- Protects the encoder at the rear end of a servo motor that is hired out, knocked in transport and sprayed with coolant. It is the only piece a fitter removes to service the feedback.
- Datum: the flat rear face of the feedback housing, on the shaft axis.
- That face has a 2 mm O-ring, 122 mm inside, lying in an open step; the cover must press it flat. M4 threads sit at radius 68 mm, at 45 degrees and every 90 degrees on.
- A rim 121.9 mm in diameter stands 3 mm proud of the face and can centre the cover.
- Inside: the encoder, 58 mm in diameter, reaches 74 mm back. Its wires swing out to radius 51 mm.
- The motor's length limit leaves 140 mm behind the datum.
- 3,000 a year.

A closed pot with lugs, needed in thousands and likely to be hit, is a natural die casting. I choose A380 with walls about 3 mm thick.

The pot is 82 mm long, which leaves 5.3 mm between the encoder and the end wall. Outside it tapers from 127 to 122 mm, and that 1.9 degrees lets it leave the die. The inside stays beyond radius 58 mm up to the end's rounding, well clear of the wires.

Only the rim is turned. Its flat face closes the O-ring's step, and a 122.1 mm register, 4 mm deep, centres the cover on the proud rim.

The four screws lie outside the O-ring in lugs 5 mm thick. Two gussets, 15 mm long, tie each lug to the wall so that a knock does not snap it off. They stand about 10 mm apart, which leaves room for a 7 mm screw head.

The part in build123d (millimetres):

```python
"""Cover."""

import math
from functools import cache
from build123d import *

COVER_L = 82
STOCK = 0.6                     # machining stock on the die castings
LEAD_IN = 0.5
CLEARANCE = {2.5: 2.9, 3: 3.4, 4: 4.5, 5: 5.5, 8: 9}
RIM_R = 70
LUG_CIRCLE_R = 68
LUG_R = 5.5
LUG_T = 5
CARRIER_R = 61
CARRIER_SEAT = 4
COVER_R, COVER_END_R, COVER_EDGE, COVER_WALL = 63.5, 61, 5, 2.7
GUSSET_L, GUSSET_T, GUSSET_SPAN = 15, 2.4, 12.4


def bore(radius, mouth, floor, inner, lead=(LEAD_IN, LEAD_IN)):
    """The turned outline of a bore with its lead-in."""
    way = math.copysign(1, floor - mouth)
    return [(radius + lead[0], mouth), (radius, mouth + way * lead[1]), (radius, floor), (inner, floor)]


COVER_REGISTER = bore(CARRIER_R + 0.05, 0, -CARRIER_SEAT, CARRIER_R - 1.5)


def rounding(before, corner, after):
    """Start, middle and end of the arc that rounds a corner; the bare corner if it has no radius."""
    tip = Vector(*corner[:2])
    if len(corner) == 2:
        return [tip]
    back, on = ((Vector(*p[:2]) - tip).normalized() for p in (before, after))
    half, radius = math.radians(back.get_angle(on)) / 2, corner[2]
    return [tip + back * (radius / math.tan(half)), tip + (back + on).normalized() * (radius / math.sin(half) - radius), tip + on * (radius / math.tan(half))]


def outline(corners, plane=Plane.XZ):
    """A closed sketch through (u, v) corners; a third number rounds that corner."""
    bends = [rounding(corners[k - 1], corner, corners[(k + 1) % len(corners)]) for k, corner in enumerate(corners)]
    edges = []
    for before, bend in zip(bends[-1:] + bends, bends):
        edges += [Edge.make_line(before[-1], bend[0])] if (before[-1] - bend[0]).length > 1e-6 else []
        edges += [Edge.make_three_point_arc(*bend)] if len(bend) == 3 else []
    with BuildSketch() as sketch:
        add(Face(Wire(edges)))
    return plane * sketch.sketch


def above(path, z):
    """All that lies between a turned outline and the level z: what the tool takes away."""
    return outline(path + [(path[-1][0], z), (path[0][0], z)])


def cover_gusset(side):
    """One of the two gussets that flank a lug."""
    with BuildPart() as gusset:
        for z, reach, width in ((1 - LUG_T, LUG_CIRCLE_R + 4, GUSSET_T + 0.4), (-LUG_T - GUSSET_L, COVER_R - 0.9, GUSSET_T - 0.4)):
            with BuildSketch(Plane.XY.offset(z)), Locations(((reach + 60.5) / 2, side * GUSSET_SPAN / 2)):
                RectangleRounded(reach - 60.5, width, 0.9)
        loft(ruled=True)
    return gusset.part


@cache
def cover_casting():
    """Origin on its rim."""
    with BuildPart() as casting:
        with BuildSketch(Plane.XY.offset(STOCK)) as rim:
            Circle(RIM_R)
            with PolarLocations(LUG_CIRCLE_R, 4, 45):
                RectangleRounded(2 * LUG_R, GUSSET_SPAN + GUSSET_T + 1.4, 3)
        extrude(amount=-LUG_T - STOCK, taper=2.5)
        revolve(outline([(0, 0), (COVER_R + 0.9, 0), (COVER_R + 0.7, -LUG_T - 2, 0.4), (COVER_R, -LUG_T - 2.3), (COVER_END_R, -COVER_L, COVER_EDGE),
                         (0, -COVER_L)]), Axis.Z)
        with PolarLocations(0, 4, 45):
            add([cover_gusset(1), cover_gusset(-1)])
        revolve(outline([(0, STOCK), (CARRIER_R - 0.4, STOCK), (COVER_END_R - COVER_WALL, COVER_WALL - COVER_L, COVER_EDGE - 2),
                         (0, COVER_WALL - COVER_L)]), Axis.Z, mode=Mode.SUBTRACT)
    return casting.part


with BuildPart() as cover:
    add(cover_casting())
    revolve(above([(RIM_R + 6, 0)] + COVER_REGISTER, 1), Axis.Z, mode=Mode.SUBTRACT)
    with PolarLocations(LUG_CIRCLE_R, 4, 45):
        Hole(CLEARANCE[4] / 2, LUG_T + 1)

result = cover.part
```
